Two small ball bearings (8 × 19 × 6) carry a gear shaft in a robot's wrist. Their inner rings are pressed on the shaft and must be held apart by this part. Their outer rings slide in a housing, against two shoulders 16.9 mm apart, and need 0.1 mm of end float in all.

Measured from the first bearing's inner face, the shaft is 8.005 mm for the first and last millimetre and 7.7 mm between. The inner rings are 11.5 mm outside. The housing bore round the part is 16.5 mm. When the bearings are pressed on, the full pressing force goes through it. It turns with the shaft at up to 4,400 rpm, in grease. Each robot has two such shafts: 800 a year.

Length matters most here. The housing's shoulders are 16.9 mm apart and the float is 0.1 mm, so the spacer is 17.0 mm long. Its ends are ground parallel, because a skewed end would tilt an inner ring.

It may touch only the inner rings. I make it 12 mm outside with 0.5 mm chamfers, so each end face is 11 mm across and stays within the 11.5 mm ring. The bore is 8.1 mm, which slides over the 8.005 mm journals. Its chamfers open the face to 9.1 mm, which leaves about 30 mm² to carry the pressing force.

Nothing rubs on it, so free-cutting steel from bar will do, blackened against rust. It clears the housing by 2.25 mm all round.

CAD program (CadQuery, mm):

```python
"""Bearing spacer. z runs along the shaft, and the first bearing's inner face lies at z = 26."""

import cadquery as cq

LEAD = 0.5

B_698 = (8, 19, 6)
MITRE_BACK = 20
MITRE_BEARINGS = (MITRE_BACK, 43)
SPACER_FROM, SPACER_TO = MITRE_BEARINGS[0] + B_698[2], MITRE_BEARINGS[1]

spacer = (
    cq.Workplane("XY", origin=(0, 0, SPACER_FROM))
    .circle(12 / 2)
    .circle((B_698[0] + 0.1) / 2)
    .extrude(SPACER_TO - SPACER_FROM)
    .faces("<Z or >Z")
    .edges()
    .chamfer(LEAD)
)

result = spacer
```
